Two pipes leave the thin rear wall of an oil bath and carry flanges, valves and some of the site's piping. Something must take that weight to the base frame before it bends the wall. Datum: the top of the rear beam and the outlet's centre line. The outlet is 76.1 mm across, its centre 47.5 mm up. The inlet is 60.3 mm across, 51.5 mm up and 196.5 mm to the right. Midway between them a 40 mm wide stainless rib stands on the wall, starting 10 mm up; its outer face is 25 mm from the wall. Behind that face the beam's top is flat for only 1.8 mm, then rounds off. Each pipe presses down with about 0.9 kN there. The hot bath must be free to grow over the beam. The pipes are in place before this part is. 300 a year, one per tank.

One plate on edge can cradle both pipes and stand on the beam. It is 4 mm 304, laser cut, 236.5 mm long and 47.5 mm high, and lies flat against the rib's outer face.

Its top is level with the outlet's centre, so both cradles are open and the plate can be offered up from below once the pipes are in. The cut-outs are 0.4 mm larger than the pipes, a gap that the weld fills. It ends 20 mm past each pipe's centre. Under the outlet 9 mm of plate remain.

It is welded to the pipes and the rib but only stands on the beam, so the bath can slide as it warms.

Because the beam rounds off, I count only 1.8 mm of the thickness as bearing. Over 40 mm of length, 900 N is then about 13 MPa.

The model, in OpenSCAD:

```openscad
/*
Pipe brace. Cradles both pipes; it is welded to a wall rib and stands on the rear beam, which takes the weight of the valves.

Drawn in the tank's own x and z, but with y = 0 on the plate's rear face: x = 0 is the tank's middle and z = 0 the ground under it.
The beam's top is z = DECK, the outlet's centre line x = OUTLET_X, and the rib's outer face y = -BRACE_T.
*/

$fn = 96;

SHEET = 1.5;
DECK = 140;  // top of the base
SLOT = 196.5;
TIE_T = 8;
BAY = 4 * SLOT + TIE_T;
BAY_X = [-BAY, 0, BAY];
COLUMN_X = [for (x = BAY_X) for (i = [0:3]) x + (i - 1.5) * SLOT];
FLOOR = DECK + SHEET;
DUCT = [100, 30];  // flat tube on the floor, with the area of DN50
INLET_D = 60.3;
OUTLET_D = 76.1;
INLET_X = COLUMN_X[len(COLUMN_X) - 1];
INLET_Z = FLOOR + DUCT[0] / 2;
OUTLET_X = COLUMN_X[len(COLUMN_X) - 2];
OUTLET_Z = FLOOR + 46;
BRACE_T = 4;
BRACE_PAST = 20;
PLAY = 0.2;  // round a pipe in its hole

module pipe_brace() {
    // sketched as seen from the front; extruded towards -y
    rotate([90, 0, 0])
        linear_extrude(BRACE_T)
            difference() {
                translate([OUTLET_X - BRACE_PAST, DECK])
                    square([INLET_X - OUTLET_X + 2 * BRACE_PAST, OUTLET_Z - DECK]);
                for (p = [[INLET_X, INLET_Z, INLET_D], [OUTLET_X, OUTLET_Z, OUTLET_D]])
                    translate([p[0], p[1]])
                        circle(d = p[2] + 2 * PLAY);
            }
}

pipe_brace();
```
